Design the piece that turns a robot arm's elbow joint into its forearm. Datum: the point where the joint's axis (z) crosses the forearm's axis (x), at a right angle.

On z, the joint's flange of 105.96 mm diameter enters from above and rests its end face at 41.5 mm. It has twelve radial M4 threads, every 30° from x, at 52.85 mm for countersunk screws, and is clocked by a radial M4 set screw at 45.2 mm, 90° from x. Against splashes, the 1.4 mm chamfer round its end face squeezes an O-ring of 104 x 1 mm into the corner of your socket. The joint's housing, 118 mm outside and bored 114 mm, turns round your rim from 57.5 mm upward; end at 59.3 mm. The seam from 48 to 57.5 mm takes a rubber band of 111 mm bore.

On x, the forearm tube starts at 81 mm: 75 mm outside, bored 67 mm for 30 mm. A rubber ring of 72.5 mm bore fills the 4 mm before it.

A 3 mm wire bundle passes inside. Peak torque about z is 207 N m. Splashes and wiping are daily. Yearly need: 2,000.

A wide joint has to flow into a slimmer tube round a right angle, with a free way for wires. A welded mitre would leave edges that hold dirt, so it's a smooth reducing bend, gravity cast in A356 round a core, machined at both ends and painted.

The outside goes from 116 to 75 mm with walls of about 7 to 9.5 mm. Without more metal only about 2 mm of floor would be left under the flange, so the core is drawn in to a radius of 46.5 mm there. This ledge gives the flange a turned floor from 46.5 to 53 mm radius.

The neck's countersinks lie 0.1 mm nearer that floor than the flange's threads, so the screws seat the joint.

The forearm end is a spigot of 66.9 mm, 29 mm long and bored 56 mm, with 0.1 mm on the diameter for adhesive. The full 207 N m would bend it with 207,000 × 33.45 / 500,000 = 14 MPa.

CAD program (build123d, mm):

```python
"""Elbow."""

import math
from collections import namedtuple
from build123d import *

SHOULDER_OFFSET = 140.5  # J1 to the upper arm
ELBOW_OFFSET = 121.5  # upper arm back to the forearm
WRIST = 102.5  # forearm to J5, and J4 to J6
BOND = 0.1  # off the diameter of a bonded spigot
LEAD = 0.5  # lead-in chamfer
BREAK = 0.3  # broken edge
DRILL_POINT = 118
PITCH = {2.5: 0.45, 3: 0.5, 4: 0.7, 5: 0.8, 6: 1, 8: 1.25}
CLEAR = {2.5: 2.9, 3: 3.4, 4: 4.5, 5: 5.5, 6: 6.6, 8: 9}
SUNK_HEAD = {3: (6.72, 2), 4: (8.96, 2.5)}  # ISO 10642: head, key
SUNK = 0.2  # of a countersunk head, under the crown of the neck
SINK_RIM = 0.02  # a countersink's cone ends so far over that crown, clear of the shoulder beside it
WEAR_RING, WEAR_PLAY = 0.8, 0.4  # 0.15 of the play is left with all sizes at their limits
O_CORD = 1.5
THIN_CORD = 1
BOARD = 1.6
MAGNET_OVER = 2
BRAKE_SPRINGS = 3
PIN_GAP = 0.7  # over the toothed ring; the brake pin is drawn lifted, as under power
TRACK_GAP = 0.5
READER = 1.5
CLIP_WALL = 1


class Module:
    """Sizes of the large and the small joint. The origin is where the port's axis crosses the joint's; +z is the cap, +x the port."""

    def __init__(m, name):
        pick = lambda large, small: large if name == "Large" else small
        m.name = name
        # housing, cap and band
        m.r = pick(118, 77) / 2
        m.port_r = m.r - 1
        m.blend = pick(3, 2)
        m.out = pick(64, 50)  # origin to the output end
        m.out_edge = pick(1, 0.8)
        m.port = pick(67, 45)  # origin to the port's shoulder
        m.span = pick(SHOULDER_OFFSET, WRIST)  # origin to that of the module on the port
        m.band = m.span - m.out - m.port
        m.top = pick(85, 57)
        m.rim = pick(47, 31)  # height of the slanted rim at the axis
        m.crescent = pick(((-55, -60), (-9, -31), (40, -60)), ((-35, -47), (-4, -29), (29, -47)))
        m.crescent_depth = pick(0.6, 0.4)
        m.cap_r = pick(56.5, 36.5)
        m.cap_edge = pick(5, 3)
        m.cap_wall = pick(2.2, 1.8)
        m.skirt = pick(1.5, 1.2)  # of the cap, down over the rim
        m.skirt_wall = pick(1.5, 1.3)
        m.skirt_blend = pick(1.4, 1.2)  # of the step above the skirt
        m.rib_pitch, m.ribs = pick((5.5, 18), (4, 16))
        m.rib_gap, m.rib_depth = pick((2.2, 0.6), (1.5, 0.4))
        m.plain_field = pick(((-16.5, 23), (16.5, 47)), ((-12, 15), (12, 30)))  # two corners of it; it widens toward the port
        m.well_land = pick(2.5, 1.5)  # plain ring round each screw's well
        m.key_x, m.key_screw = pick((64.2, (4, 10)), (42.2, (3, 8)))  # the clocking screw on top of the port
        # seam between an output and a port, along the output's z
        m.neck_r = pick(113, 72.5) / 2
        m.socket_r = pick(106, 67) / 2
        m.shoulder = m.port - m.span
        m.neck_end = pick(-62.2, -49.2)
        m.floor = pick(-80, -63.5)
        m.seam = m.shoulder + m.band / 2
        m.key = m.key_x - m.span
        m.seam_screw, m.seam_count = pick(((4, 10), 12), ((3, 8), 8))
        m.pocket_r, m.pocket_x = pick((48.5, 44), (29.5, 30))  # cast hollow of the port
        m.window = pick((24, -10, 44), (16, -7, 27))  # cable way into the barrel: width, from, to
        # lip, output bearing and output
        m.bore_r = pick(110, 70) / 2
        m.relief_r = m.bore_r + BREAK
        m.case_ring, m.seam_ring = (round(2 * (r - THIN_CORD)) for r in (m.bore_r, m.socket_r))
        m.lip = m.neck_end + (WEAR_RING + WEAR_PLAY)
        m.main_seal = pick((70, 78, 5), (38, 48, 4))
        m.main_bearing = pick((60, 90, 13), (30, 55, 10))
        m.rollers = pick((74.2, 4.9), (42.1, 3.8))  # circle and diameter
        m.main0 = m.lip + m.main_seal[2]
        m.main1 = m.main0 + m.main_bearing[2]
        # The lip screws are of class 12.9, tightened to 3.5 and 0.9 N m. The dowels between them are pressed into the gear case and set in the lip
        # with retaining compound; they alone pass 530 and 90 N m, at 130 and 75 MPa on the lip.
        m.lip_screw, m.lip_count, m.lip_r = pick(((4, 14), 12, 49), ((2.5, 10), 8, 30.5))
        m.lip_dowel, m.lip_dowel0 = pick((5, 14), (3, 10)), m.lip + 0.5
        m.hub0 = m.main0 + pick(5, 4)
        m.dish_r, m.dish = pick((46, -73), (28, -57))
        m.heads = pick(-63, -51.5)  # seat of the output screws
        # The output screws are of class 12.9. Tightened to 32 and 4.5 N m, they pass 530 and 90 N m by friction.
        m.out_screw, m.out_count, m.out_r, m.out_hole = pick(((8, 40), 8, 20, 8.8), ((4, 30), 8, 12, 4.3))
        m.tube_r, m.tube_bore_r = pick((12.5, 11), (5, 4))
        m.tube_tip_r = m.tube_r - pick(0.5, 0.2)
        m.collar_r, m.collar = pick((14.5, 2), (8.8, 1.5))  # of the cable tube
        # strain wave gear
        m.teeth_r = pick(81.28, 50.8) / 2  # sizes 32 and 20
        m.boss_r, m.boss_bore_r, m.boss = pick((26, 13, 6.8), (16, 8, 4.3))
        m.flex0 = m.main1 + pick(4.2, 2.2)
        m.clamp = pick(10, 6.5)
        m.spline0 = m.flex0 + pick(23.8, 21.3)
        m.spline1 = m.spline0 + pick(14, 7.5)
        m.pilot_r, m.pilot = pick((45, 2.5), (28, 2))  # a spigot on each face of the circular spline centres gear case and front carrier
        m.case1, m.carrier0 = m.spline0 - m.pilot, m.spline1 - m.pilot  # the faces of its flange
        # The spline screws are of class 12.9. Tightened to 8.5 and 1.8 N m, they pass 540 and 115 N m by friction.
        m.spline_screw, m.spline_count, m.spline_r = pick(((5, 40), 12, 50), ((3, 25), 12, 31))
        m.throat_r, m.ledge_r = pick((42, 42), (26.3, 23.5))  # the ledge is the main bearing's shoulder
        m.dowel, m.dowel_out = pick(((4, 16), 5), ((2, 10), 2.5))  # and how far it enters the circular spline
        m.o_ring = round(2 * (m.pilot_r - O_CORD))
        m.cam_screw, m.cam_count, m.cam_r = pick(((3, 20), 6, 16.5), ((2.5, 10), 4, 7.75))
        # motor
        m.shaft0, m.shaft_bore_r = m.spline1 - 2, pick(13, 5.5)
        m.rotor_seal = pick((40, 47, 4), (20, 25, 3))
        m.front_bearing = pick((40, 52, 7), (20, 27, 4))
        m.rear_bearing = m.front_bearing
        m.flange0 = m.spline1 + pick(5, 3.5)
        m.flange1 = m.flange0 + pick(5, 3)
        m.front0 = m.spline1 + m.rotor_seal[2] + 2
        m.front1 = m.front0 + m.front_bearing[2]
        m.stator_r, m.gap_r, m.rotor_bore_r = pick((42.5, 31.5, 25.5), (25, 17.5, 13))
        m.stack, m.coil, m.stator_rim = pick((23, 5.5, 2.2), (14, 4, 1.6))
        m.stack0 = m.front1 + 1 + MAGNET_OVER
        m.stack1 = m.stack0 + m.stack
        m.cup_r = pick(45, 27)
        m.coil_room = (m.gap_r + 0.3, m.stator_r - m.stator_rim + 1)
        m.rear0 = m.stack1 + MAGNET_OVER + 1.5
        m.rear1 = m.rear0 + m.rear_bearing[2]
        m.notch, m.notch_r = pick((12, 40), (8, 24))  # for the motor's leads
        # The stiff large cable tube stands free on its hub, so that the main bearing alone holds the output. A bearing steadies the slender small one.
        m.tube_seal, m.tube_bearing = pick(((25, 31, 4), None), ((10, 14, 3), (10, 15, 4)))  # between rotor shaft and cable tube
        m.mouth_r = pick(16.2, 7.7)  # of the rotor shaft's bore
        m.seal1 = m.rear0 + pick(1, -0.5)
        m.steady0 = m.seal1 + 0.5
        # Brake: a pin catches a light toothed ring, which three nested wave washers hold between oiled friction rings that are keyed to the rotor.
        # As drawn the washers are squeezed by 2.3 and 1.6 mm to 450 and 150 N. The preload ring is a nut: after running in, it is turned
        # until the ring slips at 2.4 to 2.8 and 0.42 to 0.5 N m, and locked. Its travel covers friction values from 0.10 to 0.15.
        m.stub_r, m.sleeve_r, m.sleeve_flat, m.shrink = pick((18.5, 21.5, 20.3, 0.04), (9, 11.25, 10.3, 0.03))
        m.nut_pitch, m.nut_travel, m.spanner_pin = pick((0.75, 0.3, 2), (0.5, 0.2, 1.2))
        m.nut0 = m.rear1 + m.nut_travel + 0.4
        m.lining_r, m.lining = pick((26, 0.8), (14, 0.5))
        m.ring_r, m.star_r, m.tooth, m.star = pick((28, 36, 10, 1.5), (15.5, 21, 6, 1))
        m.washer = pick((43.5, 51.6, 0.7, 1.6), (23, 27.6, 0.35, 1))  # bore, outside, sheet and fitted height; free they stand 3.9 and 2.6 high
        m.brake0 = m.rear1 + pick(3.5, 2.3)
        m.star0 = m.brake0 + m.lining
        m.star1 = m.star0 + m.star
        m.springs = [m.star1 + m.lining + k * m.washer[2] for k in range(BRAKE_SPRINGS)]
        m.brake1 = m.springs[-1] + m.washer[3]
        m.brake_flange = pick(1.3, 1)
        m.pin_r, m.pin_d, m.stroke = pick((34, 6, 3), (20, 4, 2.5))
        m.solenoid_d, m.solenoid_h, m.solenoid_thread = pick((16, 18, (10, 1)), (11, 15, (8, 0.75)))
        m.rim_r = m.star_r + pick(1, 0.6)  # inside the carrier's rim, on which the brake plate lies
        m.plate, m.plate_screw = pick((6, (4, 12)), (4, (2.5, 8)))
        m.plate_r = (m.rim_r + m.cup_r) / 2  # circle of its screws and dowels
        m.plate0 = m.star1 + PIN_GAP
        m.plate1 = m.plate0 + m.plate
        # encoders and driver
        m.track_r = pick((20.5, 24.5), (10.5, 13))  # the rotor's encoder ring
        m.tracks = m.plate1  # a flat gauge on the plate holds both rings level with it while their glue sets
        m.out_track_r, m.out_track = m.mouth_r - 0.7, 4  # the output's encoder ring
        m.reader0 = m.tracks + TRACK_GAP
        m.reader1 = m.reader0 + READER
        m.reader_r, m.ear_r, m.ear_angle = pick((25.5, 34, 120), (14, 19.5, 90))
        m.pillar, m.pillar_r, m.pillars = pick((3, 49, (5, 12)), (2.5, 30.5, (5, 6)))
        m.board0 = m.plate1 + m.pillars[0]
        m.board1 = m.board0 + BOARD
        m.board_r, m.board_flat = pick((53.5, 45), (33.8, 28))  # the flats let the wires and the bus plug pass
        m.plug_way = pick(20, 6)  # hole for the grommet; the large one lets the bus plug pass
        m.cap_seat = m.board1 + m.pillars[1]
        m.cap_screw = (m.pillar, 6)
        m.clip_d = pick(4, 3)  # the harness's clip on the edge of the brake plate
        m.clip_x, m.clip_y = m.board_flat + CLIP_WALL + m.clip_d / 2, pick(13, 7)  # it stands beside the plug's way
        # the driver's sockets: the middle of each mouth and the way it faces
        m.bus_plug, m.motor_plug = pick(("VH 4", "MR30 3"), ("Nano-Fit 2x2", "Nano-Fit 3"))
        m.mouths = pick({"tube": (0, 24, 270), "port": (36, 0, 0), "motor": (-31, -19, 180), "brake": (-19, 0, 90), "encoder": (-40, 17, 180),
                         "wrist": (17, 23, 270)},
                        {"tube": (0, 16, 270), "port": (19, 0, 0), "motor": (-17.5, -12.6, 180), "brake": (-9, 0, 90), "encoder": (-23, 12.5, 180)})


LARGE, SMALL = Module("Large"), Module("Small")
FORE_D = 75
FORE_START = 81
FORE_LAP = 30
FORE_RING = 4
BEND_TOP, BEND_END, ELBOW_WALL, ELBOW_BORE = 42, 72, 7, 56  # wall and bore
LEDGE_R, LEDGE_T = 46.5, (4, 8)  # the ledge under the elbow's socket, at its edge and in the wall
sin, cos, tan = (lambda a, f=f: f(math.radians(a)) for f in (math.sin, math.cos, math.tan))


def chamfered(profile):
    """The corners of a profile; a third number at a point is its chamfer."""
    corners = []
    for before, point, after in zip(profile[-1:] + profile[:-1], profile, profile[1:] + profile[:1]):
        if len(point) == 2:
            corners.append(point)
            continue
        for other in (before, after):
            share = point[2] / math.dist(point[:2], other[:2])
            corners.append((point[0] + (other[0] - point[0]) * share, point[1] + (other[1] - point[1]) * share))
    return corners


def half_section(profile, plane=Plane.XZ):
    with BuildSketch(plane) as sketch:
        with BuildLine():
            Polyline(*chamfered(profile), close=True)
        make_face()
    return sketch.sketch


Holes = namedtuple("Holes", "name places d depth thread through sink reamed flat pitch pointed", defaults=(0, False, 0, False, False, 0, False))


def tapped_through(name, places, d, wall, pitch=0):
    return Holes(name, places, d, wall, wall, True, pitch=pitch or PITCH[d])


def spread(count, start=0):
    return [start + 360 * k / count for k in range(count)]


def on_rim(r, angles, z):
    return [Rot(0, 0, a) * Pos(r, 0, z) * Rot(0, 90, 0) for a in angles]


def hole_cutter(h):
    r, core = h.d / 2, (h.d - h.pitch) / 2
    side = [(r, BREAK), (r, -h.depth)]
    if h.sink:
        side = [(h.sink / 2 + SINK_RIM, SINK_RIM), (r, r - h.sink / 2), (r, -h.depth)]
    elif 0 < h.thread < h.depth:
        side = [(r, BREAK), (r, -h.thread), (core, -h.thread), (core, -h.depth)]
    with BuildPart() as cutter:
        revolve(half_section([(0, side[0][1]), *side, (0, -h.depth - h.pointed * r / tan(DRILL_POINT / 2))]), Axis.Z)
    return cutter.part


def drill(*sets):
    for h in sets:
        cutter = hole_cutter(h)
        add([place * cutter for place in h.places], mode=Mode.SUBTRACT)


def neck_profile(m):
    """From the shoulder up the neck and down to the socket's floor."""
    return [(m.neck_r, m.shoulder), (m.neck_r, m.neck_end, BREAK), (m.socket_r, m.neck_end, LEAD), (m.socket_r, m.floor)]


def neck_holes(m, frame, outer_r):
    d = m.seam_screw[0]
    screws = [frame * p for p in on_rim(m.neck_r, spread(m.seam_count), m.seam)]
    key = [frame * p for p in on_rim(outer_r, [0], m.key)]
    return [Holes("seam screws", screws, CLEAR[d], m.neck_r - m.socket_r + 0.5, through=True, sink=SUNK_HEAD[d][0] + 2 * SUNK),
            tapped_through("clocking screw", key, d, outer_r - m.socket_r + 0.5)]


ELBOW_SEAM = Pos(0, 0, ELBOW_OFFSET) * Rot(0, 0, 90)
ELBOW_TOP = ELBOW_OFFSET + LARGE.shoulder


def elbow_bend(start_r, end_r):
    """The reducing bend: sections fan from the face toward J3 round to the forearm, which lies along x."""
    with BuildPart() as bend:
        for a in range(0, 91, 15):
            back = Vector(BEND_END - (BEND_END + start_r) * cos(a), 0, BEND_TOP - (BEND_TOP + end_r) * sin(a))
            throat = Vector(BEND_END - (BEND_END - start_r) * cos(a), 0, BEND_TOP - (BEND_TOP - end_r) * sin(a))
            with BuildSketch(Plane((back + throat) / 2, (0, 1, 0), (throat - back).cross(Vector(0, 1, 0)))):
                half_width, half_depth = end_r + (start_r - end_r) * cos(a) ** 2, (throat - back).length / 2
                with BuildLine():
                    for start in spread(4, 45):
                        arc = [start + b for b in range(0, 91, 15)]
                        Spline(*[(half_width * cos(b), half_depth * sin(b)) for b in arc], tangents=[(-half_width * sin(b), half_depth * cos(b)) for b in (arc[0], arc[-1])])
                make_face()
        loft()
    return bend.part


def elbow_nose_profile():
    """Shoulder, ring groove and spigot, as (radius, x)."""
    nose_r, end = SMALL.socket_r - BOND / 2, FORE_START + FORE_LAP - 1
    return [(FORE_D / 2, FORE_START - FORE_RING), (SMALL.neck_r, FORE_START - FORE_RING), (SMALL.neck_r, FORE_START), (nose_r, FORE_START),
            (nose_r, end - 1), (nose_r - 1, end)]


def along_x(profile):
    return half_section([(x, r) for r, x in profile], Plane.XY)


def elbow_room(high, end, stock=0):
    """The cored hollow. It is drawn in under the socket, so that the flange finds a turned floor under its whole end face."""
    start_r, floor = LARGE.port_r - ELBOW_WALL, ELBOW_OFFSET + LARGE.floor
    with BuildPart() as room:
        add(elbow_bend(start_r, ELBOW_BORE / 2 + 1))
        revolve(half_section([(0, BEND_TOP - 2), (start_r - 1, BEND_TOP - 2), (start_r - 1, high), (0, high)], Plane.YZ), Axis.Z)
        revolve(along_x([(0, BEND_END - 2), (ELBOW_BORE / 2, BEND_END - 2), (ELBOW_BORE / 2, end), (0, end)]), Axis.X)
        revolve(half_section([(LEDGE_R, floor + stock), (LEDGE_R, floor - LEDGE_T[0], 1), (LARGE.port_r, floor - LEDGE_T[1]), (LARGE.port_r, floor + stock)], Plane.YZ),
                Axis.Z, mode=Mode.SUBTRACT)
    return room.part


def elbow_holes():
    return neck_holes(LARGE, ELBOW_SEAM, LARGE.port_r)


m, nose = LARGE, elbow_nose_profile()
with BuildPart() as elbow:
    add(elbow_bend(m.port_r - 0.1, FORE_D / 2 - 0.1))
    revolve(half_section([(0, BEND_TOP), (m.port_r, BEND_TOP), (m.port_r, ELBOW_TOP), (0, ELBOW_TOP)]), Axis.Z)
    revolve(along_x([(0, BEND_END), (FORE_D / 2, BEND_END), *nose, (0, nose[-1][1])]), Axis.X)
    revolve(ELBOW_SEAM * half_section([(0, m.floor), (m.socket_r, m.floor), (m.socket_r, m.neck_end), (0, m.neck_end)]), Axis.Z, mode=Mode.SUBTRACT)
    revolve(ELBOW_SEAM * half_section([*neck_profile(m)[:3], (m.socket_r, m.shoulder)]), Axis.Z)
    add(elbow_room(ELBOW_TOP, nose[-1][1] + 1), mode=Mode.SUBTRACT)
    drill(*elbow_holes())

result = elbow.part
```
